- Job: holds a pool robot that stands on its tail in a caddy and leans against the caddy's post.
- Datum: the post's centre line; heights run up it from the caddy's axle.
- Post: aluminium tube, 32 mm round with a 1.5 mm wall, with two 3.3 mm holes facing the robot at heights 312 and 345 mm.
- Robot's belly: flat, 55.8 mm from the centre line at height 288, and 7° closer to the post going up. It ends at height 294.
- On the belly's middle, down to the slot: the brush support's foot, 9.2 mm wide and 2.7 mm proud, with a screw head that stands 5.1 mm proud.
- Brush, above the belly: two halves that start 9 mm to either side of the middle and reach to 26 mm from the centre line at height 352.
- Intake slot in the belly: 262 mm wide, from height 243 to 283. Its upper wall slopes down inward and passes height 279 at 72.6 mm from the centre line. A rubber comb's teeth reach up from its lower edge to height 258. The rest should reach in under this wall and bear on the belly above the slot.
- Load: 15 N at rest, 100 N when the robot is dropped back.
- The robot is tipped straight off the post.
- Wet, chlorinated, in full sun. 20,000 a year.

The rest must bridge about 40 mm between a round post and a flat belly, and reach into the slot. I mould it in black PP with a UV stabiliser, since plain PP turns brittle in the sun. It stands pool water and is softer than the robot's shell.

- A saddle 29 mm wide and 104 mm long fits the post's round. Its front is round too, 38 mm across, so the wall is 2.5 mm thick at the crest and 3 mm at the sides. Under a flat front the two long edges would be solid and about 6 mm thick, and would sink and cool slowly; coring them from the post's side would take away most of the round that fits the post. A flat 8.7 mm wide stays along the crest for the 8 mm screw heads. Two 4.6 mm holes take thread-forming screws into the post.
- A nose 26 mm wide and 13 mm high at its tip ends 72.6 mm from the centre line, under the intake's upper wall. It is hollow from the post's side, with walls of about 2.5 mm, so that it cools evenly. It widens toward the post for draft.
- Two ribs, 2.4 mm thick and 10.3 mm long at their ends, carry the belly just above the slot. They grow out of the nose's upper wall, which steadies them. Only their top 6 mm face the belly. Their ends slope by the belly's 7°, from 55.6 mm off the centre line at the top to 56.9 mm at the bottom, where they meet the nose. Ends parallel to the post would touch at the top edge alone, and the gap would grow by 6 × tan 7° = 0.7 mm down to the slot. At 100 N the PP, which yields at about 30 MPa, would flatten until 100 / (2 × 2.4 × 30) = 0.7 mm of each rib bears. With the slope the 6 mm bear, at about 100 / (2 × 2.4 × 6) = 3.5 MPa.

CAD program (CadQuery, mm):

```python
"""Post rest. A saddle on the post. Its nose enters the intake, and the robot's belly leans on its two stops."""

import math
import cadquery as cq

SLOPE = 0.0105  # draft, 0.6 degrees
SHELL = 2.5  # wall of the nose, and of the saddle at its crest
CLEAR = 4.6
LEAN = 19  # toward the post
FRONT_AXLE_AT = (0, 100, 435)
BELLY = -82
CADDY_WHEEL_R = 98
POST_LEAN = 12
POST_D = 32
POST_Y = 32
REST_NOSE, REST_STOP = (22, -66.5), (11, BELLY)  # where the post's rest bears on the robot: Y, Z
REST_SCREWS = (312, 345)  # along the post
SADDLE_D = 38  # the saddle's round front: a wall of 3 at the sides, and a flat for the screw heads along the crest
ROBOT = cq.Location(FRONT_AXLE_AT, (1, 0, 0), LEAN - 90)
BASE = cq.Location((0, 0, CADDY_WHEEL_R), (1, 0, 0), POST_LEAN)


def block(x0, x1, y0, y1, z0, z1, inset=0, slope=SLOPE, r=0):
    """A rectangle drawn from z0 to z1, narrowing by the draft as it goes."""

    def section(z):
        d = inset + abs(z - z0) * slope
        outline = cq.Sketch().rect(x1 - x0 - 2 * d, y1 - y0 - 2 * d)
        if r:
            outline = outline.vertices().fillet(r - d).reset()
        return outline.moved(cq.Location(((x0 + x1) / 2, (y0 + y1) / 2, z)))

    return cq.Workplane("XY").placeSketch(section(z0), section(z1)).loft(ruled=True)


def along_post(d):
    return cq.Workplane("XZ").circle(d / 2).extrude(-400)


REST = BASE * cq.Location(cq.Plane((0, POST_Y, 0), (-1, 0, 0), (0, 1, 0)))  # y up the post, z toward the robot


def rest_point(at):
    return cq.Vector((REST.inverse * ROBOT * cq.Location((0, *at))).toTuple()[0])


tip, stop = rest_point(REST_NOSE), rest_point(REST_STOP)


def rest_nose(inset):
    return block(-13, 13, tip.y - 13, tip.y - 0.05, tip.z - inset, 10, inset, slope=-0.02)


face = POST_D / 2 + SHELL
low, high, lean = tip.y - 10, stop.y + 10, math.tan(math.radians(LEAN - POST_LEAN))
under_belly = (
    cq.Workplane("YZ")
    .polyline([(low, 0), (high, 0), *((y, stop.z - 0.05 - (y - stop.y) * lean) for y in (high, low))])
    .close()
    .extrude(20)
)  # slopes the stops' ends

saddle = block(-14.5, 14.5, tip.y - 22, REST_SCREWS[1] + 16, 10, face, r=5).intersect(along_post(SADDLE_D))
rib = block(8.5, 10.9, tip.y - 3, stop.y + 1.5, stop.z + 2, 10, slope=-SLOPE).intersect(under_belly)
screws = cq.Workplane("XY").pushPoints([(0, y) for y in REST_SCREWS]).circle(CLEAR / 2).extrude(face)

result = (
    saddle
    .union(rest_nose(0))
    .union(rib)
    .union(rib.mirror("YZ"))
    .cut(along_post(POST_D))
    .cut(rest_nose(SHELL))
    .cut(screws)
)
```
